- Floor of a robot's turret; it carries the arm. Two a year. Datum: turret axis, x left, y rearward, z up from the slewing ring's top; mm.
- Ring: the inner race turns, Ø80 to 125, with ten M5 on Ø97 from below. The outer race, to Ø165, stands still at the same height. A Ø80 hub rises 5 above z 0.
- Arm's feet, with M6 threads facing down: x 45.5, −46 and −107, each at y −115 and −27.
- The arm tips it with 175 N m.
- Electronics box: M4 at 115/±146. Earthing screw: M8 at −60/−221. Cable gland: M25x1.5 in the middle, screwed into the plate without a nut.
- Sheet walls wrap its edge: radius 207, with a squared corner rounded at 7 about −130/−237 and −47/−237. Ten M4 screws enter at z 6.

The plate takes 175 N m from the feet into the ring. Over ten M5 on Ø97 that is 4 × 175 / (10 × 0.097) = 720 N on the worst screw. I use 12 mm 6061 plate: it gives the M5 and the edge's M4 screws enough thread, and sinks the feet's screw heads 6.5 mm into its underside. The outline is cut by laser, the recesses are milled from below.

An 80 mm recess, 6 mm deep, centres the plate on the hub. A ring 1.5 mm deep, from Ø120 to 172, keeps it off the standing race, so it bears on the turning one only.

Eight round pockets, 92 mm across and 8 mm deep, take out 1.1 kg where no screw needs the metal. They leave at least 18 mm of rim at the walls' threads.

CAD program (CadQuery, mm):

```python
"""Turret base."""

import math
import cadquery as cq

PITCH = {3: 0.5, 4: 0.7, 5: 0.8, 6: 1.0, 8: 1.25, 10: 1.5, 16: 2.0}  # ISO metric coarse
TAP_DRILL = {3: 2.5, 4: 3.3, 5: 4.2, 6: 5.0, 8: 6.8, 10: 8.5}
CLEAR = {3: 3.4, 4: 4.5, 5: 5.5, 6: 6.6, 8: 9.0, 10: 11.0}  # ISO 273 medium
LEAD_IN = 0.5
CARD_BOX_SCREWS = [(115, -146), (115, 146)]
RING, RING_PCD, RING_SCREWS, RING_Z = (80, 165, 22), (97, 148), 10, 377  # crossed-roller ring RU124
BASE_Z = RING_Z + RING[2]
BASE_T = 12
BASE_PILOT = 6
GLAND_D = 25
TURRET_R = 208
SHELL_T = 1
SLOT_X = 47
SHELL_CORNERS = [(-130, -237), (-SLOT_X, -237)]  # centres of the two bends of the squared right front corner
SHELL_CORNER_R, FOOT_SCREW_Z = 8, 405
EARTH_SCREW_AT = (-60, -221)  # a lead clipped to it takes the static off the arm before it touches a device
SHOULDER_AT = (-71, 504)
CHEEK_X = 38
CHEEK_T = 15
CHEEK_SCREWS = 44
WORM_BOX_FEET = (46, 107)


def sin(angle):
    return math.sin(math.radians(angle))


def cos(angle):
    return math.cos(math.radians(angle))


def heading(a, b):
    return math.degrees(math.atan2(b[1] - a[1], b[0] - a[0]))


def polar(r, angle, centre=(0, 0)):
    return centre[0] + r * cos(angle), centre[1] + r * sin(angle)


def circle_of(d, count, start=0):
    return [polar(d / 2, start + 360 * k / count) for k in range(count)]


def facing(point, way):
    return cq.Plane(origin=point, normal=way)


def normals(wheels):
    """For a band round wheels (x, y, r) that follow each other anticlockwise: the outward direction of each straight."""
    return [heading(a, b) - math.degrees(math.acos((a[2] - b[2]) / math.dist(a[:2], b[:2]))) for a, b in zip(wheels, wheels[1:] + wheels[:1])]


def wraps(wheels):
    """Each wheel with the angle at which the band meets it, and the angle that it wraps."""
    out = normals(wheels)
    return [(w, out[k - 1], (out[k] - out[k - 1]) % 360) for k, w in enumerate(wheels)]


def band(wheels):
    """The outline of a band drawn tight round circles."""
    arcs = [[polar(w[2], start + sweep * k / 2, w) for k in range(3)] for w, start, sweep in wraps(wheels)]
    start, middle, end = arcs[0]
    outline = cq.Workplane("XY").moveTo(*start).threePointArc(middle, end)
    for start, middle, end in arcs[1:]:
        outline = outline.lineTo(*start).threePointArc(middle, end)
    return outline.close()


def tapped(body, places, d, depth):
    """Blind threads, each with three pitches of drilled hole under it."""
    for place in places:
        body = body.cut(cq.Workplane(place).circle(d / 2).extrude(-depth))
        body = body.cut(cq.Workplane(place).circle(TAP_DRILL[d] / 2).extrude(-(depth + 3 * PITCH[d])))
    return body


RING_INNER_SCREWS = circle_of(RING_PCD[0], RING_SCREWS, 90)


def turret_wheels(inset=0):
    return [(0, 0, TURRET_R - inset), *[(*at, SHELL_CORNER_R - inset) for at in SHELL_CORNERS]]


FLANK_WAY, FRONT_WAY, SLOT_WAY = (angle % 360 for angle in normals(turret_wheels()))  # where the three flats face


def on_shell(angle, along=0):
    """A foot screw's place inside the shell, at an angle round the drum or along the flat that begins there."""
    at = polar(along, angle + 90, polar(TURRET_R - SHELL_T, angle))
    return facing((*at, FOOT_SCREW_Z - BASE_Z), (cos(angle), sin(angle), 0))


LEFT_FOOT = [on_shell(SLOT_WAY, -30), on_shell(-38), on_shell(0), on_shell(38), on_shell(73)]
RIGHT_FOOT = [facing((-63, SHELL_CORNERS[0][1] - SHELL_CORNER_R + SHELL_T, FOOT_SCREW_Z - BASE_Z), (0, -1, 0)),
              on_shell(FLANK_WAY, 110), on_shell(180), on_shell(142), on_shell(107)]
CHEEK_FEET = [(CHEEK_X + CHEEK_T / 2, SHOULDER_AT[0] + side * CHEEK_SCREWS) for side in (-1, 1)]
BOX_FEET_AT = [(-x, SHOULDER_AT[0] + side * CHEEK_SCREWS) for x in WORM_BOX_FEET for side in (-1, 1)]
BASE_POCKETS, BASE_POCKET_D, BASE_POCKET_DEPTH = [polar(143, angle) for angle in (-40, 0, 40, 90, 130, 170)] + [(0, -160), (-100, -185)], 92, 8
BASE_RELIEF, FOOT_COUNTERBORE = (120, 172, 1.5), (11, 6.5)

base = (
    band(turret_wheels(SHELL_T))
    .extrude(BASE_T)
    # bearing pilot with its lead-in
    .pushPoints([(0, 0)]).circle(RING[0] / 2).cutBlind(BASE_PILOT)
    .faces("<Z").edges("%CIRCLE").edges(cq.selectors.RadiusNthSelector(1)).chamfer(LEAD_IN)
    .pushPoints([(0, 0)]).circle(GLAND_D / 2).cutBlind(BASE_T)
    .pushPoints([(0, 0)]).circle(BASE_RELIEF[1] / 2).circle(BASE_RELIEF[0] / 2).cutBlind(BASE_RELIEF[2])
    .pushPoints(BASE_POCKETS).circle(BASE_POCKET_D / 2).cutBlind(BASE_POCKET_DEPTH)
    .pushPoints(RING_INNER_SCREWS).circle(5 / 2).cutBlind(BASE_T)
    .pushPoints(CHEEK_FEET + BOX_FEET_AT).circle(CLEAR[6] / 2).cutBlind(BASE_T)
    .pushPoints(CHEEK_FEET + BOX_FEET_AT).circle(FOOT_COUNTERBORE[0] / 2).cutBlind(FOOT_COUNTERBORE[1])
    .pushPoints(CARD_BOX_SCREWS).circle(4 / 2).cutBlind(BASE_T)
    .pushPoints([EARTH_SCREW_AT]).circle(8 / 2).cutBlind(BASE_T)
)
base = tapped(base, LEFT_FOOT + RIGHT_FOOT, 4, 9)

result = base
```
